Six upright posts carry the shelves and sheet panels of a power pack on a tracked crane.

- Each stands on a floor plate (height 0) and carries a shelf whose underside is at 650 mm. A second shelf butts against the post's inner face, with its underside at 330 mm.
- Side panels lie flat on the outer face. Their M6 screws are at 145, 405 and 595 mm, and the hood's at 632 mm.
- End panels lie flat on the face square to it, with M6 screws at 65 and 565 mm.
- Panels are 2 to 4 mm thick; the screws are 12 mm long.
- All six posts together carry about 150 kg, with shocks of three times that.
- Corner and middle posts should be the same piece.
- Rain and dust; 150 a year.

The load is small: 4.5 kN over six posts is 750 N each. The screws decide the section. They reach up to 10 mm into the post, so I want solid metal behind every panel instead of a thin tube with rivet nuts.

A 20 mm square bar of S235 gives flat faces for panels and shelves, and a full thread for every screw. It is sawn to 650 mm, drilled and tapped M6 right through, so chips and water can leave. Over the 280 mm² that a hole leaves, the 750 N is less than 3 MPa.

Four holes run one way and two the other. The closest pair, at 565 and 595 mm, is 30 mm apart, so the crossing threads never meet. Every post gets all six holes, although the middle ones don't need the end panels' pair; that keeps one drawing and one drilling set-up. The steel takes welding to floor and shelves without preparation, and is painted afterwards.

The part in CadQuery (millimetres):

```python
"""Rack post."""

import cadquery as cq

PACK_Z = 415
POST = 20
SHELF_ZS = (750, 1070)
SHELF_T = 5
SIDE_SCREW_ZS, END_SCREW_ZS, HOOD_SCREW_Z = (560, 820, 1010), (480, 980), 1047


def make_rack_post():
    post = cq.Workplane("XY").rect(POST, POST).extrude(SHELF_ZS[1] - SHELF_T - PACK_Z)
    side_holes = (
        cq.Workplane("YZ")
        .pushPoints([(0, z - PACK_Z) for z in (*SIDE_SCREW_ZS, HOOD_SCREW_Z)])
        .circle(6 / 2)
        .extrude(POST / 2, both=True)
    )
    end_holes = (
        cq.Workplane("XZ")
        .pushPoints([(0, z - PACK_Z) for z in END_SCREW_ZS])
        .circle(6 / 2)
        .extrude(POST / 2, both=True)
    )
    return post.cut(side_holes).cut(end_holes)


result = make_rack_post()
```
